- This block joins a solenoid valve to the pipes of a grinder's table cylinder. The cylinder's rod side stays on the supply; the valve puts the piston side on supply or tank.
- Datum: a vertical pad on the bed, 130 wide and 120 high, and its middle (mm).
- Bed: four M8 threads at ±49 across and ±43 up. A hole of 50 for the piston pipe lies 10.3 right and 1.6 below.
- The supply pipe comes from the left, 16.7 below the middle and 55 in front of the pad. The rod pipe leaves to the right on the same line. Both have G1/2 unions.
- The tank pipe leaves upward. It and the piston pipe have G3/4 unions.
- Valve: ISO 4401-05, on the front, 68 deep, four M6 on 54 × 46. Its ports B and T1 stay unused.
- A cover's inside lies 165 in front of the pad.
- Flow: 40 l/min, and 78 on the piston side. At most 40 bar.
- 60 a year.

Four pipes and a valve all want a face, and a block has six. Each gets one to itself, so every union has room for a spanner. The piston union is screwed in before the block goes on the pad, since the bed's hole of 50 is too narrow for a spanner. The block is 120 × 110 × 78, milled from S355 and drilled from five sides. With the valve on it, 19 mm remain to the cover.

Two 12 mm drillings from left and right meet in the middle. They join supply and rod side for good, and the valve's port P drops into them. At 40 l/min the oil runs at 5.9 m/s.

The piston port lies right behind the valve's port A, so two coaxial drillings meet and no cross hole needs a plug. It is 16 wide, and 78 l/min run there at 6.5 m/s; the drillings to the valve are 11, like its ports. The tank's drilling is 16 as well, and comes down from above to port T.

B and T1 are blind, 8 deep. The M8 heads are sunk 32, below the valve's face. Blackening keeps rust off the outside.

CAD program (CadQuery, mm):

```python
"""Manifold, drawn lying on its back: z points forward from the pad's middle, and y up. The rod side stays on the supply; the valve puts the piston side on the supply or on the tank. Each port has a face to itself."""

import cadquery as cq

RIGHT = (1, 0, 0)
LEFT = (-1, 0, 0)
BACK = (0, 1, 0)
UP = (0, 0, 1)
DOWN = (0, 0, -1)
SIDES = (-1, 1)
PITCH = {6: 1}
CLEARANCE = {8: 9}
SOCKET_HEAD = {8: (13, 6)}  # diameter, key
G_HALF, G_THREE_QUARTERS = 20.96, 26.44  # ISO 228 pipe threads
PITCH |= {G_HALF: 1.814, G_THREE_QUARTERS: 1.814}
STUD = {G_HALF: 14, G_THREE_QUARTERS: 16}  # the unions' thread length

VALVE_PORT = 55
MANIFOLD_X, MANIFOLD_Y, MANIFOLD_FACE, GALLERY_Y, PISTON_GALLERY, TANK_GALLERY = 60, 55, 78, -16.7, 22, 45
NG10_PORTS, NG10_PORT = {"P": (0, GALLERY_Y), "A": (10.3, -1.6), "B": (-10.3, -1.6), "T": (23.8, 9.5), "T1": (-23.8, 9.5)}, 11  # ISO 4401-05
MANIFOLD_PORTS = {"supply": ((-MANIFOLD_X, GALLERY_Y, VALVE_PORT), LEFT), "rod": ((MANIFOLD_X, GALLERY_Y, VALVE_PORT), RIGHT),
                  "piston": ((*NG10_PORTS["A"], 0), DOWN), "tank": ((NG10_PORTS["T"][0], MANIFOLD_Y, TANK_GALLERY), BACK)}
MANIFOLD_SCREW, MANIFOLD_GRIP = 8, 46
MANIFOLD_SCREWS = [(s * 49, t * 43) for s in SIDES for t in SIDES]
REVERSER_SCREW, REVERSER_LENGTH, REVERSER_GRIP = 6, 60, 51
REVERSER_SCREWS = [(s * 27, t * 23) for s in SIDES for t in SIDES]


def drill(body, mouth, outward, d, depth, points=((0, 0),)):
    """Like holes into the body from a face whose normal is `outward`."""
    face = cq.Workplane(cq.Plane(origin=mouth, normal=outward))
    return body.copyWorkplane(face).pushPoints(points).hole(d, depth)


manifold = cq.Workplane("XY").box(2 * MANIFOLD_X, 2 * MANIFOLD_Y, MANIFOLD_FACE, centered=(True, True, False))

# ports G1/2 and G3/4
for port, thread, gallery, depth in (("supply", G_HALF, 12, MANIFOLD_X + 2), ("rod", G_HALF, 12, MANIFOLD_X + 2),
                                     ("piston", G_THREE_QUARTERS, 16, PISTON_GALLERY + 6), ("tank", G_THREE_QUARTERS, 16, 48)):
    mouth, outward = MANIFOLD_PORTS[port]
    manifold = drill(manifold, mouth, outward, thread - PITCH[thread], STUD[thread] + 3.5)  # ISO 1179
    manifold = drill(manifold, mouth, outward, thread, STUD[thread] + 0.5)
    manifold = drill(manifold, mouth, outward, gallery, depth)

# NG10 subplate; B and T1 are blind
for port, floor in (("P", VALVE_PORT - 3), ("T", TANK_GALLERY), ("A", PISTON_GALLERY), ("B", MANIFOLD_FACE - 8), ("T1", MANIFOLD_FACE - 8)):
    manifold = drill(manifold, (*NG10_PORTS[port], MANIFOLD_FACE), UP, NG10_PORT, MANIFOLD_FACE - floor)

top = (0, 0, MANIFOLD_FACE)
manifold = drill(manifold, top, UP, CLEARANCE[MANIFOLD_SCREW], MANIFOLD_FACE, MANIFOLD_SCREWS)
manifold = drill(manifold, top, UP, SOCKET_HEAD[MANIFOLD_SCREW][0] + 2, MANIFOLD_FACE - MANIFOLD_GRIP, MANIFOLD_SCREWS)

# Tapped 2 pitches past the screw's tip, and drilled 2 pitches further.
pitch = PITCH[REVERSER_SCREW]
tip = REVERSER_LENGTH - REVERSER_GRIP
manifold = drill(manifold, top, UP, REVERSER_SCREW - pitch, tip + 4 * pitch, REVERSER_SCREWS)
manifold = drill(manifold, top, UP, REVERSER_SCREW, tip + 2 * pitch, REVERSER_SCREWS)

result = manifold
```
